- Sits on a servo in a robot fish and moves two rods at once: one works the swim bladder, the other slides a trim weight.
- Datum: the servo's axis.
- Servo output: 25-tooth spline, 5.9 mm across, 3.8 mm high, with an M3 screw in its end.
- Bladder rod: pin at 21 mm radius, 0°, on the servo's side. Weight rod: pin at 12.5 mm, -110°, on the outer side. Each turns on a bush held by an M3 screw.
- Two fixed round posts, 7 mm across, stop the arm at -75° and +78°. They touch its edge beside the 21 mm pin, 4.5 mm from the arm's centre line.
- Torque 0.59 N m in use, 1.76 N m when stalled.
- Dry room, where a leak is possible. Required: two a year.

A crank with two arms is a flat shape, so it is cut by wire erosion from 3 mm stainless 316, which a leak won't harm. The spline's teeth are only 0.3 mm deep and need a wire of 0.1 mm. A laser is too coarse for them: its cut is about 0.2 mm wide and strays by up to 0.1 mm. The pin holes are drilled 2.5 mm and tapped M3.

The thickness suits both ends. It fills most of the 3.8 mm spline, and it gives the M3 pin screws six threads, so no nuts stick out towards the rods.

The arms are 9 mm wide, which puts their edge where the stop posts expect it. A stalled servo pushes 1760 / 21 = 84 N at the long arm. Where the arm leaves the 13 mm hub that bends it with 84 × 16.3 / 40.5 = 34 MPa, so it won't yield against a stop.

The spline's hole gets 0.01 mm of play on the radius. The hub leaves about 3.5 mm of steel round it. Tumbling smooths the edges that meet the posts.

CAD program (build123d, mm):

```python
"""Crank."""

import math
from build123d import *

STANDARD = dict(length=40.4, width=20, ears=54.5, holes=[(x, y) for x in (14.65, -34.85) for y in (-5, 5)], hole=3.4, up=10, down=26.7, near=10.1, collar=13, cover=(-8, 10), collar_top=11.6, spline=5.9, teeth=25, tip=15.4, screw=3)
SPLINE_DEEP = 0.3
SPLINE_PLAY = 0.01
DIVE_X, DIVE_Z = 126, 119
CRANK_R, WEIGHT_CRANK_R, WEIGHT_CRANK_ANGLE, CRANK_HUB = 21, 12.5, -110, 13
CRANK_T = 3
ROD_EYE = 4.5


def on_crank(angle, x, y=0):
    """Where a point of the bladder's crank stands when that is turned by an angle."""
    spot = Vector(x, y).rotate(Axis.Z, angle)
    return DIVE_X + spot.X, DIVE_Z + spot.Y


YOKE_CRANK_PIN, WEIGHT_CRANK_PIN = on_crank(0, CRANK_R), on_crank(WEIGHT_CRANK_ANGLE, WEIGHT_CRANK_R)


def spline_points(servo, play=0.0):
    """The serration of a servo's output."""
    steps = 2 * servo["teeth"]
    return [(r * math.cos(a), r * math.sin(a)) for r, a in ((servo["spline"] / 2 + play - SPLINE_DEEP * (k % 2), 2 * math.pi * k / steps) for k in range(steps))]


CRANK_PINS = [(x - DIVE_X, z - DIVE_Z) for x, z in (YOKE_CRANK_PIN, WEIGHT_CRANK_PIN)]

with BuildPart() as crank:
    with BuildSketch():
        Circle(CRANK_HUB / 2)
        for angle, reach in ((0, CRANK_R), (WEIGHT_CRANK_ANGLE, WEIGHT_CRANK_R)):
            with Locations(Rot(0, 0, angle) * Pos(reach / 2, 0)):
                SlotCenterToCenter(reach, 2 * ROD_EYE)
    extrude(amount=CRANK_T)
    with BuildSketch():
        Polygon(*spline_points(STANDARD, SPLINE_PLAY), align=None)
        with Locations(*CRANK_PINS):
            Circle(1.5)
    extrude(amount=CRANK_T, mode=Mode.SUBTRACT)

result = crank.part
```
